The cover over a small engine's fan also has to carry its rope starter. Heights count from its lower rim, positions from the crank's axis, X rearward. The rim matches an oval tray 154 × 114 mm, centred at X -19, with M5 threads at (-68, ±40) and (28, ±44). A rope pulley with a 10.5 mm bore turns on the crank's axis between 55 and 71.7 mm, its rope at 60 mm; a recoil cassette of 44 mm diameter with a 4 mm dog surrounds it from 66 to 72 mm. The rope leaves 60 degrees off the X axis toward -Y, 24 mm beside the centre, through an eyelet with a 7 mm shank, and is pulled with up to 200 N. The fan draws its air through this part; one 5 mm lead leaves at the front and two 2 mm leads at -Y. It works outdoors, in 30,000 machines a year.

A skin, a bearing post and air slots in one piece call for injection moulding. Glass-filled nylon gives the post its strength. The wall is 2.5 mm, and the oval dome narrows upward to a height of 76 mm, so it draws off its core.

The pulley turns on a post of about 10.2 mm that hangs from the roof, with a hole for a retaining screw. The rope pulls 12 mm below the root: 200 × 12 / 102 mm³ = 24 MPa. The roof is thickened to 3.5 mm there. A ring round the post centres the cassette, and a slot in it holds the dog.

A flat-faced bulge on the dome sets the eyelet square to the rope. Nine slots on each side, 4 mm wide, let air in and keep twigs out; they need slides in the mould. The four screws sit in deep wells on 4 mm seats. Notches in the rim pass the leads.

The part in build123d (millimetres):

```python
"""Starter housing."""

from functools import cache
from math import atan2, copysign, cos, hypot, radians, sin, tan
from typing import NamedTuple
from build123d import *

ADD, CUT, KEEP = Mode.ADD, Mode.SUBTRACT, Mode.INTERSECT
CENTRE = [(0, 0)]


def pair(*points):
    """Each point and its mirror image across the X axis."""
    return [(x, side * y) for x, y in points for side in (1, -1)]


def rect(x0, x1, y0, y1, *r):
    return [(x0, y0, *r), (x1, y0, *r), (x1, y1, *r), (x0, y1, *r)]


def turned(points, angle, to=(0, 0)):
    """Points turned about the origin, then carried to a place."""
    c, s = cos(radians(angle)), sin(radians(angle))
    return [(to[0] + x * c - y * s, to[1] + x * s + y * c, *r) for x, y, *r in points]


DRAFT = 1.5
WALL = 2.5
CLEAR = 5.5
DOME = [(0, -96, 58, 57), (9.5, -95.5, 57.5, 56.5), (19, -94.5, 56.5, 55.5), (28.5, -91, 54.5, 53.5), (38, -82, 51.5, 50.5),
        (47.5, -68, 47, 46), (57, -52, 41, 40.5), (66.5, -38, 34, 34), (76, -27, 26, 26)]
DOME_TOP, STARTER_SCREWS, STARTER_SEAT = DOME[-1][0], pair((-68, 40), (28, 44)), 4
VENTS, VENT_W, VENT_Z = [-50 + 8 * k for k in range(9)], 4, (8, 28)
ROPE_ANGLE = -60
ROPE_OFFSET = 24
ROPE_Z = 60
ROPE_FACE = 38
EYELET_D = 7
PULLEY_Z = ROPE_Z - 5
POST_D = 10
CASSETTE_Z = 66
CASSETTE_D = 44
ROOF = 72


def outline(corners, inset=0.0):
    """A flat face through corners (x, y) or (x, y, radius), drawn in by inset."""
    points, bends, edges = [Vector(c[0], c[1]) for c in corners], [], []
    sense = copysign(1, sum(a.cross(b).Z for a, b in zip(points, points[1:] + points)))
    for before, point, after, corner in zip(points[-1:] + points, points, points[1:] + points, corners):
        u, v = (point - before).normalized(), (after - point).normalized()
        half, left = atan2(u.cross(v).Z, u.dot(v)) / 2, Vector(-(u + v).Y, (u + v).X).normalized()
        point += left * (sense * inset / cos(half))
        r = max(corner[2] - sense * copysign(1, half) * inset, 0.3) if corner[2:] else 0
        bends.append((point - u * r * tan(abs(half)), point + left * copysign(r / cos(half) - r, half), point + v * r * tan(abs(half))))
    for bend, following in zip(bends, bends[1:] + bends):
        if (bend[2] - bend[0]).length > 1e-6:
            edges.append(Edge.make_three_point_arc(*bend))
        if (following[0] - bend[2]).length > 1e-6:
            edges.append(Edge.make_line(bend[2], following[0]))
    return Face(Wire(edges))


def pad(corners, z0, z1, draft=0.0, inset=0.0, on=Plane.XY, mode=ADD):
    """Extrudes an outline from z0 to z1; it narrows by the draft on its way."""
    start = on.offset(z0) * outline(corners, inset)
    if draft:
        loft([start, on.offset(z1) * outline(corners, inset + abs(z1 - z0) * tan(radians(draft)))], ruled=True, mode=mode)
    else:
        extrude(start, z1 - z0, dir=on.z_dir, mode=mode)


def pocket(corners, z0, z1, draft=0.0, inset=0.0, on=Plane.XY):
    pad(corners, z0, z1, draft, inset, on, CUT)


def spin(profile, points=CENTRE, on=Plane.XY, mode=ADD):
    """Revolves corners (radius, z) about the upright through each point."""
    solid = Solid.revolve(Plane.XZ * outline(profile), 360, Axis.Z)
    add([on * Pos(x, y) * solid for x, y in points], mode=mode)


def boss(points, d, z0, z1, draft=0.0, on=Plane.XY, mode=ADD):
    spin([(0, z0), (d / 2, z0), (d / 2 - abs(z1 - z0) * tan(radians(draft)), z1), (0, z1)], points, on, mode)


def bore(points, d, z0, z1, draft=0.0, on=Plane.XY):
    boss(points, d, z0, z1, draft, on, CUT)


class Drilled(NamedTuple):
    """Holes that go into the plane against its normal. pitch: tapped so deep; ream: a fit."""
    on: Plane
    points: list
    d: float
    depth: float
    pitch: float = 0
    ream: bool = False

    @property
    def drill(self):
        return round(self.d - (self.pitch or 0.2 * self.ream), 1)

    @property
    def drill_depth(self):
        return self.depth + (2 * self.pitch or 1.0 * self.ream)


def drill(holes):
    for h in holes:
        r, low = h.drill / 2, -h.drill_depth
        step = [(h.d / 2, -h.depth), (r, -h.depth)] if h.pitch or h.ream else []
        spin([(0, 0), (h.d / 2, 0), *step, (r, low), (0, low - r * tan(radians(31)))], h.points, h.on, CUT)


def dome_row(z, front, rear, half):
    return Plane(((front + rear) / 2, 0, z)) * Face(Wire([Edge.make_ellipse((rear - front) / 2, half)]))


DORMER = turned(rect(18, ROPE_FACE + 0.2, ROPE_OFFSET - 9, ROPE_OFFSET + 9, 4), ROPE_ANGLE)
ROPE = Plane(turned([(ROPE_FACE, ROPE_OFFSET)], ROPE_ANGLE)[0] + (ROPE_Z,), (-sin(radians(ROPE_ANGLE)), cos(radians(ROPE_ANGLE)), 0), (cos(radians(ROPE_ANGLE)), sin(radians(ROPE_ANGLE)), 0))


@cache
def dome(inset):
    """The starter housing's skin, or a surface that far inside it."""
    rows = []
    for row, a, b in zip(DOME, DOME[:1] + DOME, DOME[1:] + DOME[-1:]):
        front, rear, half = (inset * hypot(1, (b[k] - a[k]) / (b[0] - a[0])) for k in (1, 2, 3))
        rows.append(dome_row(row[0], row[1] + front, row[2] - rear, row[3] - half))
    with BuildPart() as part:
        loft(rows)
        if inset:
            split(bisect_by=Plane.XY.offset(DOME_TOP - inset), keep=Keep.BOTTOM)
        pad(DORMER, ROPE_Z - 22, ROPE_Z + 8 - inset, 0.6, inset)
    return part.part


def starter_moulding():
    with BuildPart() as part:
        boss(STARTER_SCREWS, 15, 0, 50, -0.5)
        add(dome(WALL / 2), mode=KEEP)
        add(dome(0) - dome(WALL))
        boss(STARTER_SCREWS, 14, 0, STARTER_SEAT, DRAFT)
        bore(STARTER_SCREWS, 10.4, STARTER_SEAT, 60, -0.5)
        bore(STARTER_SCREWS, CLEAR, 0, STARTER_SEAT)
        boss(CENTRE, CASSETTE_D + 2, DOME_TOP - 2, ROOF)  # thicker under the post
        boss(CENTRE, POST_D + 0.25, DOME_TOP - 1, PULLEY_Z - 0.3, 0.5)
        bore(CENTRE, 4.2, PULLEY_Z - 0.3, DOME_TOP - WALL, 0.5)
        r = CASSETTE_D / 2
        spin([(r + 0.1, DOME_TOP - 2), (r + 2.1, DOME_TOP - 2), (r + 2, CASSETTE_Z), (r + 0.2, CASSETTE_Z)])
        pocket(rect(-r - 3, -r + 1, -2.2, 2.2), CASSETTE_Z, CASSETTE_Z + 4, 1)
        bore(CENTRE, 47, DOME_TOP, DOME_TOP - 0.5)
        for x in VENTS:
            for s in (1, -1):
                pocket(rect(x - VENT_W / 2, x + VENT_W / 2, *VENT_Z, 1.5), s * 70, s * 40, 0.5, -0.15, Plane.XZ)
        pocket(rect(-100, -90, -3.5, 3.5), 0, 6.5, 2)  # plug lead
        pocket(rect(-58, -53, -60, -42), 0, 3, 2)  # stop leads
    return part.part


ROPE_HOLE = [Drilled(ROPE, CENTRE, EYELET_D, 4.5)]
blank = starter_moulding()
holes = ROPE_HOLE

with BuildPart() as part:
    add(blank)
    drill(holes)

result = part.part
```
